A tilting wing's hollow shaft needs an end fitting that keeps it from sliding out of its bearings and limits its swing. The shaft is a 30 x 26 mm carbon tube in an aluminium sleeve of 34.98 mm outside diameter. Measure along the shaft from the inner bearing's face. That bearing's inner ring is 35 x 39 mm, and its fixed housing is flush with it. From the housing two stops of 10 mm diameter stand out 8 mm, on a 31 mm radius, 69.9 degrees to each side of mid travel. One 4.1 mm hole runs through the sleeve and the tube's wall, 5 mm out from the bearing's face; at mid travel it stands 110 degrees anticlockwise of the middle between the stops, seen from the shaft's end. Contact must come 53 degrees from the middle. The drive can push with 18 N m against a stop. The fitting must keep its angle on the shaft for good, and cables fill the tube's bore. We need eighty a year.

Two jobs share one milled 7075 ring, 8 mm thick with a 35 mm bore. A 1 mm boss of 39 mm diameter touches only the bearing's turning ring and holds the rest clear of the housing.

The finger is 8 mm wide, so with the 10 mm stops it makes contact at 53 degrees. There 18 N m is about 606 N, some 8 mm out from the ring, and the finger's root sees about 58 MPa.

A slit and an M4 screw clamp the ring, in a lug opposite the finger where the swing never brings it to a stop. Friction alone might creep, so an M4 lock screw also passes through the sleeve into the tube's wall. It sets the angle, and 18 N m puts about 1 kN of shear on it if the clamp gives nothing. Its pad is 23.5 mm from the axis, so that the screw's head swings past inside the stops.

The part in CadQuery (millimetres):

```python
"""Collar. Locks the shaft in its bearings; its finger meets the stops, and its lock screw sets where. z = 0 is its free face, and the bearing's face lies at z = 9."""

import math

import cadquery as cq

TILT_BEARING, TILT_RINGS = (35, 47, 7), (39, 41)  # 6807
SLIT, LUG_WIDTH = 2.4, 16
STOP_CIRCLE = 31
FINGER = 8
COLLAR_D, COLLAR_THICK, COLLAR_BOSS, COLLAR_LUG, COLLAR_PINCH = 43, 8, 1, 32, 27
COLLAR_PAD, COLLAR_LOCK, LOCK_TURN = 23.5, 4, -110  # the lock screw runs through the sleeve into the tube's wall, so far round from the finger


def block(x0, x1, y0, y1, z0, z1):
    return cq.Workplane("XY", origin=(x0, y0, z0)).box(x1 - x0, y1 - y0, z1 - z0, centered=False)


def lock_turned(body):
    return body.rotate((0, 0, 0), (0, 0, 1), LOCK_TURN)


def pinch_cuts(start, reach, thick):
    """The slit, and the M4 screw's clearance hole and thread."""
    across = cq.Workplane("XZ", origin=(-reach, 0, thick / 2))
    slit = block(-reach - 10, -start, -SLIT / 2, SLIT / 2, -1, thick + 2)
    clearance = across.circle(4.5 / 2).extrude(LUG_WIDTH / 2 + 1)
    thread = across.circle(4 / 2).extrude(LUG_WIDTH / 2 + 1, both=True)
    return slit, clearance, thread


def chamfered_bore(d, z0, z1):
    return (
        cq.Workplane("XZ")
        .polyline([(0, z0), (d / 2 + 0.4, z0), (d / 2, z0 + 0.4), (d / 2, z1 - 0.4), (d / 2 + 0.4, z1), (0, z1)])
        .close()
        .revolve(360, (0, 0, 0), (0, 1, 0))
    )


finger = block(0, STOP_CIRCLE + 4, -FINGER / 2, FINGER / 2, 0, COLLAR_THICK).edges("|Z and >X").fillet(2)
lug = block(-COLLAR_LUG, 0, -LUG_WIDTH / 2, LUG_WIDTH / 2, 0, COLLAR_THICK).edges("|Z and <X").fillet(1.5)
pad = lock_turned(
    cq.Workplane("XY")
    .polyline([(17, -12), (COLLAR_PAD, -5), (COLLAR_PAD, 5), (17, 12)])
    .close()
    .extrude(COLLAR_THICK)
)
lock_hole = lock_turned(
    cq.Workplane("YZ", origin=(1, 0, COLLAR_THICK / 2)).circle(COLLAR_LOCK / 2).extrude(COLLAR_PAD)
)

collar = cq.Workplane("XY").circle(COLLAR_D / 2).extrude(COLLAR_THICK).union(finger).union(lug).union(pad)

# The corners at which the outline turns inward lie on the sleeve's circle
collar = (
    collar.edges("|Z")
    .filter(lambda e: abs(math.hypot(e.Center().x, e.Center().y) - COLLAR_D / 2) < 0.01)
    .fillet(3.5)
)

boss = cq.Workplane("XY", origin=(0, 0, COLLAR_THICK)).circle(TILT_RINGS[0] / 2).extrude(COLLAR_BOSS)
collar = collar.union(boss).cut(chamfered_bore(TILT_BEARING[0], 0, COLLAR_THICK + COLLAR_BOSS))
for cut in pinch_cuts(0, COLLAR_PINCH, COLLAR_THICK):
    collar = collar.cut(cut)
collar = collar.cut(lock_hole)

result = collar
```
